The cutting height of a robotic mower is set by turning a cup with an outside thread inside a smooth drum. Three of these inserts, alternating with three detent pieces, line the drum and form the nut.

Datum: drum axis, and the ring that the insert stands on; z up.

- Drum: height 133 mm; bore radius 80.4 mm at the ring and 79 mm at the top. Keys up to 4 mm wide stand every 60° and reach in to 72.4 mm radius. A lip at each end, up to 69.8 mm radius and 2.6 mm high, holds the insert outward.
- Cup: radius 63 mm, six starts, 83 mm lead. Ridges reach 69.6 mm radius, 1.7 mm wide there and 4.8 mm at the cup. At mid-insert the full ridges stand at z = 18.8 and 32.7 at the lowest setting; the cup rises 83 mm.
- Ramps on the cup, up to 65.5 mm radius, must pass freely.
- Axial load 187 N per insert; dust and little grease; 12,000 a year.

Acetal slides well with little grease. Splitting the nut into 60° pieces lets each thread be drawn radially from a simple mould, where a full nut would have to be unscrewed.

- A curved plate, 2.4 mm thick, has its inner face at 70 mm radius, 0.4 mm outside the ridges. Two rails along its edges stand on the drum's wall and fit between the keys, so the load's twist goes into them.
- Each ridge runs between a rib below and a rib above, with 0.25 mm of play on each flank.
- Eight such pairs, 13.8 mm apart, keep two full ridges engaged from the lowest setting to the highest.
- The ribs reach in to 66 mm radius, which lets the 65.5 mm ramps pass.
- Two ribs 40° long share 187 N, about 2 N per mm. With a 2.2 mm lever and a 2.9 mm root, bending is about 3 MPa.

CAD program (CadQuery, mm):

```python
"""Thread insert. The origin lies on the drum's axis, 157 below the ring that the insert stands on."""

import math
import cadquery as cq

SIDES = (-1, 1)
DRAFT = 0.6  # degrees, of the drum's bore
SLOPE = math.tan(math.radians(DRAFT))
LEAD = 83
CUP_R = 63
CUP_BAND = 157
CUP_TOP = 207
STARTS, THREAD_R, THREAD_ROOT, THREAD_CREST, THREAD_PLAY = 6, 69.6, 4.8, 1.7, 0.25
THREAD_Z = (162, 201)  # where the ridges begin and end
PITCH = LEAD / STARTS
RIB_R = 66
INSERT_R = 70
INSERT_BOTTOM = CUP_BAND
THREAD_INSERT_T = 2.4
DRUM_R = 79
DRUM_TOP = CUP_TOP + LEAD
KEY_W = 4

FLANK = (THREAD_ROOT - THREAD_CREST) / 2 / (THREAD_R - CUP_R)


def ridge_half(r):
    """Half the width of the cup's thread at radius r."""
    return THREAD_CREST / 2 + FLANK * (THREAD_R - r)


def thread_height(angle):
    return THREAD_Z[0] + LEAD * angle / 360


def helical(sections):
    """A loft through (angle, corners (r, z about the thread's middle))."""
    wires = []
    for angle, corners in sections:
        c, s = math.cos(math.radians(angle)), math.sin(math.radians(angle))
        points = [cq.Vector(r * c, r * s, thread_height(angle) + z) for r, z in corners]
        wires.append(cq.Wire.makePolygon(points, close=True))
    return cq.Solid.makeLoft(wires)


def drum_bore(z):
    return DRUM_R + SLOPE * (DRUM_TOP - z)


def insert_wedge(by):
    """An insert's share of the circle, `by` away from the middle of the drum's keys."""
    half = math.pi / STARTS
    apex = by / math.sin(half)
    corners = [(apex, 0), (apex + 100, -100 * math.tan(half)), (apex + 100, 100 * math.tan(half))]
    return cq.Workplane("XY", origin=(0, 0, 100)).polyline(corners).close().extrude(220)


def insert_channel(thickness):
    """A curved plate that stands off the drum's wall on two rails."""
    top = DRUM_TOP - 0.1
    ring = (
        cq.Workplane("XZ")
        .polyline([
            (INSERT_R, INSERT_BOTTOM),
            (drum_bore(INSERT_BOTTOM) - 0.1, INSERT_BOTTOM),
            (DRUM_R - 0.1, top),
            (INSERT_R, top),
        ])
        .close()
        .revolve(360, (0, 0, 0), (0, 1, 0))
        .rotate((0, 0, 0), (0, 0, 1), 180)
    )
    core = (
        cq.Workplane("XY", origin=(0, 0, 90))
        .circle(INSERT_R + thickness)
        .extrude(240)
        .rotate((0, 0, 0), (0, 0, 1), 180)
    )
    hollow = insert_wedge(KEY_W / 2 + 0.15 + thickness).cut(core)
    return ring.intersect(insert_wedge(KEY_W / 2 + 0.15)).cut(hollow)


root, ribs = INSERT_R + 0.6, []
for s in SIDES:  # a rib under and a rib over each ridge of the cup
    corners = [
        (root, ridge_half(root) + THREAD_PLAY),
        (RIB_R, ridge_half(RIB_R) + THREAD_PLAY),
        (RIB_R, ridge_half(RIB_R) + THREAD_PLAY + 1.2),
        (root, ridge_half(RIB_R) + THREAD_PLAY + 2.1),
    ]
    ribs.append(helical([(a, [(r, s * z) for r, z in corners]) for a in range(-20, 21, 8)]))

thread_insert = insert_channel(THREAD_INSERT_T)
for k in range(1, 9):
    for rib in ribs:
        thread_insert = thread_insert.union(cq.Workplane(obj=rib.translate(cq.Vector(0, 0, k * PITCH))))

result = thread_insert
```
